Job: connect an air piston to the plate it drives. All lengths start at the rod's front end.

That end stands in a slot 10.4 mm wide and 3 mm deep, which must keep it from turning while an M8 screw, reaching 13.3 mm into it, takes 20 N m. Behind it the rod slides in a 12 mm bush and a lip seal, which is pushed on over the front end. The piston stack begins at 73.5 mm. It is 16.7 mm long with 9 mm H7 bores, and an M8 × 1 nut 6.8 mm high clamps it with 10 kN. Two 9 × 1.5 O-rings seal the stack to the rod and are fitted over the thread. Nothing may reach beyond 100 mm.

In use the rod pushes with 1,257 N, and stops pull on the piston joint with 3.1 kN. The air may be damp. Yearly need: 5,000.

Damp air and a running seal call for a corrosion-resistant steel that can be ground smooth, and the clamped joint needs strength. Stainless 420, bought quenched and tempered, gives both. The rod is turned at both ends, milled for its flats and ground.

The shank runs at 11.97 mm. At 73.5 mm it steps down to a plain seat of 8.97 mm, larger than the M8 × 1 thread, so the O-rings pass the thread loose and are squeezed only on smooth metal. A 30° ramp leads them up.

The smallest section is the thread relief, 6.6 mm across: 10,000 / 34.2 = 292 MPa from the clamp. It is therefore fully rounded with a 1.5 mm radius. The 10 kN clamp exceeds the 3.1 kN pull, so the joint stays shut.

Flats 10 mm apart and 3 mm long fit the slot and run out in a ramp that spares the seal. The total length is 98.7 mm.

The model, in CadQuery:

```python
"""Piston rod."""

import math
import cadquery as cq

MOUTH = 0.2  # chamfer at the mouth of the M8 hole
SEAL_RAMP = 30  # degrees, wherever a seal is pushed into a bore or onto the piston rod
RAMP = math.tan(math.radians(SEAL_RAMP))
M8 = 8
M8_CORE = 6.8
DRILL_POINT = 140
YOKE_GAP = 2  # between the housing and the driven plate, the yoke, when retracted; it closes with the full pull: the machine's guard keeps fingers out
KEY = 3
ROD_D, ROD_PLAY = 12, 0.03  # f7
ROD_TAP, ROD_DRILL = 16, 20  # M8 in the rod's front end
ROD_RAMP = 0.8
FLATS_AF = 10  # on the piston rod's front end, as long as the yoke's slot is deep
PISTON_BORE, SHOULDER_R = 9, 0.2  # H7 on the rod's seat: discs and O-rings clear the thread
STUD_D = M8
STUD_L = 8.5
STUD_CHAMFER = 0.7
STUD_RELIEF_D, STUD_RELIEF, STUD_RELIEF_R = 6.6, 2.2, 1.5  # fully rounded
PISTON_Y = 68.5  # the piston's front face when retracted; this and ROD_Y count from the housing's front face, the solid's z from the rod's front end
DISC_RIM = 1.5
LAND = 1
CUP_GROOVE = 3.5
STEP = 1
HUB_L = 2.7
ROD_Y = -YOKE_GAP - KEY
DISC_T = DISC_RIM + CUP_GROOVE + LAND + STEP
PISTON_L = 2 * DISC_T + HUB_L
ROD_SHOULDER = PISTON_Y - ROD_Y
ROD_L = ROD_SHOULDER + PISTON_L + STUD_L


def point_length(d):
    """How far a drill's point runs ahead of its full diameter."""
    return d / 2 / math.tan(math.radians(DRILL_POINT / 2))


def rod_thread():
    """The M8 hole in the front end of a rod."""
    return (
        cq.Workplane("XZ")
        .polyline([
            (0, 0),
            (M8 / 2 + MOUTH, 0),
            (M8 / 2, MOUTH),
            (M8 / 2, ROD_TAP),
            (M8_CORE / 2, ROD_TAP),
            (M8_CORE / 2, ROD_DRILL),
            (0, ROD_DRILL + point_length(M8_CORE)),
        ])
        .close()
        .revolve(360, (0, 0, 0), (0, 1, 0))
    )


shank, seat, thread_start = ROD_D - ROD_PLAY, PISTON_BORE - ROD_PLAY, ROD_L - STUD_L
ramp_start = thread_start - STUD_RELIEF  # leads the O-rings and discs onto the piston's seat
rod = (
    cq.Workplane("XZ")
    .moveTo(0, 0)
    .lineTo(shank / 2 - ROD_RAMP * RAMP, 0)
    .lineTo(shank / 2, ROD_RAMP)
    .lineTo(shank / 2, ROD_SHOULDER)
    .lineTo(seat / 2 + SHOULDER_R, ROD_SHOULDER)
    .tangentArcPoint((-SHOULDER_R, SHOULDER_R))
    .lineTo(seat / 2, ramp_start - (seat - STUD_D) / 2 / RAMP)
    .lineTo(STUD_D / 2, ramp_start)
    .lineTo(STUD_D / 2, ROD_L - STUD_CHAMFER)
    .lineTo(STUD_D / 2 - STUD_CHAMFER, ROD_L)
    .lineTo(0, ROD_L)
    .close()
    .revolve(360, (0, 0, 0), (0, 1, 0))
)
relief = (
    cq.Workplane("XZ")
    .moveTo(STUD_RELIEF_D / 2 + STUD_RELIEF_R, thread_start - STUD_RELIEF / 2)
    .circle(STUD_RELIEF_R)
    .revolve(360, (0, 0, 0), (0, 1, 0))
)
flat = (  # the flats run out in a ramp for the rod seal
    cq.Workplane("YZ")
    .polyline([
        (FLATS_AF / 2, 0),
        (ROD_D, 0),
        (ROD_D, KEY + (ROD_D - FLATS_AF / 2) / RAMP),
        (FLATS_AF / 2, KEY),
    ])
    .close()
    .extrude(ROD_D / 2, both=True)
)

result = rod.cut(relief).cut(flat).cut(flat.mirror("XZ")).cut(rod_thread())
```
